- Sprung outer part of the die where a badge's print is folded over its shell. It positions print and film, then gives way as the upper die comes down.
- Datum: the table's top face. It slides on a fixed pedestal 48.85 mm square with 4.4 mm corners, 35.5 high.
- The pedestal has a groove in front and behind, 6 wide and 3 deep, closed 26 mm up. These may limit the rise.
- The shell, 50 mm square with a 4 mm skirt, sits over the pedestal.
- Print and film, 65.5 mm square with 5 mm corners, lie 39 mm up at rest. The upper die's nose, 65.8 mm square, lands on them and pushes down 16.3 mm.
- Four springs stand on the table: 9.5 mm outside, 34 long when fitted, 99 N together at the bottom.
- The raised upper die is 46 mm up. Die centre to table pivot is 60 mm; nothing may reach past 110 mm from the pivot.
- 1,500 a year, indoors, lightly oiled.

The frame is a 75 mm square block, 24 mm high, milled from C45 and chromed. It forms no metal, so it stays soft.

Its bore is 49.0 mm, 0.075 mm a side over the pedestal and about 0.055 after plating. A recess 66 mm square and 3 deep centres both the print and the nose, with a 1 mm chamfer to lead them in.

The floor of that recess is 21 mm above the underside. At rest the frame therefore floats 18 mm up, and at the bottom of its travel it is still 1.7 mm off the table.

Below the floor, a nest 58 mm square and 7.5 deep makes room for the shell's skirt, which ends 0.2 mm above the nest's own floor.

Spring pockets, 10 mm across and 16 deep, sit in the corners. M5 set screws, 5.5 mm up, run in the pedestal's grooves, and their closed ends stop the rise.

The model, in CadQuery:

```python
"""Pickup frame. z = 0 is its underside, which floats 18 mm above the table at rest."""

import cadquery as cq

EDGE = 0.5
WIDTH = 75
SHELL, SHELL_T, SKIRT = 50, 0.2, 4  # a tinplate cup, bought with its skirt already drawn
SHELL_R = 5
FRAME_R, POCKET_R = 5, 4.5
SHELL_PLAY = 0.6  # with the pedestal's 0.15 mm play in the bore, leaves the shell loose on the pedestal, also under a thick print
PICKUP_BORE = SHELL - 2 * SHELL_T - SHELL_PLAY
LEAD_IN = 1  # chamfer on the recess's mouth
RECESS, RECESS_H = 66, 3  # takes the print, and centres the nose
NEST, PEDESTAL_SUNK = 58, 3.5  # the shell sits over the pedestal, its skirt down in the nest
PICKUP_H = 24
PICKUP_LIFT = 18
KEEPER_M = 5
KEEPER_H = 5.5
DIE_SPRING_X = 31
PICKUP_SPRING_Y = 31
POCKET_D = 10
DIE_SPRING_L = 34
NEST_H = PEDESTAL_SUNK + SKIRT


def block(length, width, radius, z, height):
    return (
        cq.Workplane("XY", origin=(0, 0, z))
        .rect(length, width)
        .extrude(height)
        .edges("|Z")
        .fillet(radius)
    )


def die_r(size):
    """Bores and blocks have their corners about the same centres as the shell, so that every gap is even all round."""
    return SHELL_R + (size - SHELL) / 2


def die_block(size, z, height):
    return block(size, size, die_r(size), z, height)


def mouth(part):
    """The edges of the opening in the top face."""
    return part.newObject(part.faces(">Z").val().innerWires()).edges()


def lower_frame(opening, height, lift, spring_y):
    frame = (
        block(WIDTH, WIDTH, FRAME_R, 0, height)
        .faces("<Z or >Z")
        .edges()
        .chamfer(EDGE)
        .cut(die_block(opening, 0, height))
        .cut(block(RECESS, RECESS, POCKET_R, height - RECESS_H, RECESS_H))
    )
    frame = mouth(frame).chamfer(LEAD_IN)
    pockets = (
        cq.Workplane("XY")
        .rect(2 * DIE_SPRING_X, 2 * spring_y, forConstruction=True)
        .vertices()
        .circle(POCKET_D / 2)
        .extrude(DIE_SPRING_L - lift)
    )
    keeper = (
        cq.Workplane("XZ")
        .center(0, KEEPER_H)
        .circle(KEEPER_M / 2)
        .extrude(WIDTH, both=True)
    )
    return frame.cut(pockets).cut(keeper)


result = lower_frame(PICKUP_BORE, PICKUP_H, PICKUP_LIFT, PICKUP_SPRING_Y).cut(
    die_block(NEST, PICKUP_H - RECESS_H - NEST_H, NEST_H)
)
```
